Please design the piece that stands a camera on a microscope's photo port and holds the relay lens between them.

The port's top face is the datum, 56 mm square. In it is a bore of 34 mm, 16 deep, with an M4 set screw from the side 8 mm down. The camera weighs 250 g, is 90 mm tall and has a C-mount (25.4 mm, 32 threads an inch, 6 mm deep); its mounting face belongs at +57. The relay lens is 22 mm across and sits with its flat side up at +50; above it the light needs 20 mm clear. Cameras get changed in the field, so the thread must last. Volume: 80 a year.

Everything lies on one axis, so it is a single turned piece, which keeps lens, thread and spigot concentric. Stainless 303 gives a C-mount thread that stands repeated camera changes and needs no paint. It is chemically blackened all over before the lens goes in; the black is only about 0.001 mm thick and leaves the lens and the thread their fits. Merely passivated, the 61 mm of bore below the lens would stay bright, and light from the edge of the field could glance off them onto the sensor as haze. Black alone doesn't cure that, because a smooth wall mirrors glancing light even when it is black. So that bore also has fine turned grooves, 0.3 mm deep and 0.5 mm apart, from its mouth up to +44.75, just short of the lens. Their flanks stand at 50 degrees to the axis, which turns glancing light back, and they meet in sharp crests, which leave no flat between them to mirror it. The crests keep to the bore's 22.1 mm, so the lens slides past them.

A spigot of 33.9 mm, 14 long, drops into the port and offers the set screw a plain face. A 55 mm flange lands on the port's top and takes the camera's weight and any knock. Above it a 39 mm body rises to the camera's face at +57.

The lens goes in from below, up a 22.1 mm bore, until its flat meets a shoulder at +50. Silicone round its edge, in the 0.1 mm that the bore is wider, keeps it from dropping out again. A 20 mm bore leads on through the thread.

The thread starts 1.3 mm above the face, after an undercut, so the camera seats fully. It ends at 4.5 mm, short of the camera's 6.

The model, in CadQuery:

```python
"""Camera adapter. z runs up the common axis; the port's top face, the brief's datum, lies at z = 503."""

import cadquery as cq

GLUE_GAP = 0.1
PORT_TOP = 503
PORT_BORE = 34
CAMERA_Z = 560
C_MOUNT = 25.4
RELAY_LENS_D, RELAY_Z = 22, 553  # at 0.8 x it brings the tube lens's image onto the sensor
GROOVE_PITCH, GROOVE_DEPTH, GROOVES = 0.5, 0.3, 118  # with the chemical blackening they keep glancing light off the sensor


def turned(profile):
    """A half section of corners (radius, z), revolved about z."""
    return cq.Workplane("XZ").polyline(profile).close().revolve(360, (0, 0, 0), (0, 1, 0))


def make_camera_adapter():
    r, low, thread, seat = PORT_BORE / 2 - 0.05, PORT_TOP, C_MOUNT / 2, (RELAY_LENS_D + GLUE_GAP) / 2
    # from the top down; the last groove opens the mouth, so no sharp crest lies there
    grooves = [
        p
        for k in reversed(range(GROOVES))
        for p in (
            (seat, low - 14 + (k + 0.5) * GROOVE_PITCH),
            (seat + GROOVE_DEPTH, low - 14 + k * GROOVE_PITCH),
        )
    ]
    return turned([
        (10, RELAY_Z),
        (seat, RELAY_Z),
        *grooves,
        (r - 0.5, low - 14),
        (r, low - 13.5),
        (r, low),
        (26.5, low),
        (27.5, low + 1),
        (27.5, low + 9),
        (25.5, low + 11),
        (19.5, low + 11),
        (19.5, CAMERA_Z - 1),
        (18.5, CAMERA_Z),
        (thread - 0.7, CAMERA_Z),
        (thread - 0.7, CAMERA_Z + 1.3),
        (thread, CAMERA_Z + 1.3),
        (thread, CAMERA_Z + 4),
        (thread - 0.5, CAMERA_Z + 4.5),
        (10, CAMERA_Z + 4.5),
    ])


result = make_camera_adapter()
```
